Five upright bars a year are wanted for the cage that guards an electrical junction box on a seabed sled. Each stands between two flat rings whose facing sides are 457.3 mm apart. The rings' rims are 50 mm wide, and the bars stand on the rims' centreline.

Two of the bars also hold rope stays that keep the umbilical's pull off the cable glands. A stay is tied about 34 mm below the upper ring, and at worst one of them takes the full 3 kN sideways. Depth is 80 m of seawater. Ropes and hands go round the bars, so they should have no sharp corners.

Round pipe suits a rope and a hand, and costs one saw cut at each end. The 38.1 mm size leaves 6 mm of the 50 mm rim on each side for a fillet weld all round.

The wall is 3.2 mm. A stay's 3 kN acts close to the upper end, so even with both ends taken as hinged the moment is only 94 Nm. On a section modulus of 2,830 mm³ that is 33 MPa.

The welds close both ends, so the bar stays dry inside and needs no drain hole. At 80 m the outside pressure puts about 5 MPa of hoop stress in the wall. S355 is welded straight to the rings and painted with them. The length is the full gap of 457.3 mm.

CAD program (build123d, mm):

```python
"""Cage bar."""

from math import cos, radians, sin
from build123d import *

def sind(angle):
    return sin(radians(angle))


def cosd(angle):
    return cos(radians(angle))


T13 = 12.7
CAGE_Z = (3040, 3510)
CAGE_BAR_D, CAGE_BAR_WALL = 38.1, 3.2
CAGE_H = CAGE_Z[1] - CAGE_Z[0] - T13


def holes(d, *centres):
    with Locations(*centres):
        Circle(d / 2, mode=Mode.SUBTRACT)


d = CAGE_BAR_D
wall = CAGE_BAR_WALL
length = CAGE_H
mitres = (0, 0)

with BuildPart() as part:
    with BuildSketch(Plane.XY.offset(-d)):
        Circle(d / 2)
        if wall:
            holes(d - 2 * wall, (0, 0))
    extrude(amount=length + 2 * d)
    split(bisect_by=Plane((0, 0, 0), z_dir=(-sind(mitres[0]), 0, cosd(mitres[0]))))
    split(bisect_by=Plane((0, 0, length), z_dir=(-sind(mitres[1]), 0, cosd(mitres[1]))), keep=Keep.BOTTOM)

result = part.part
```
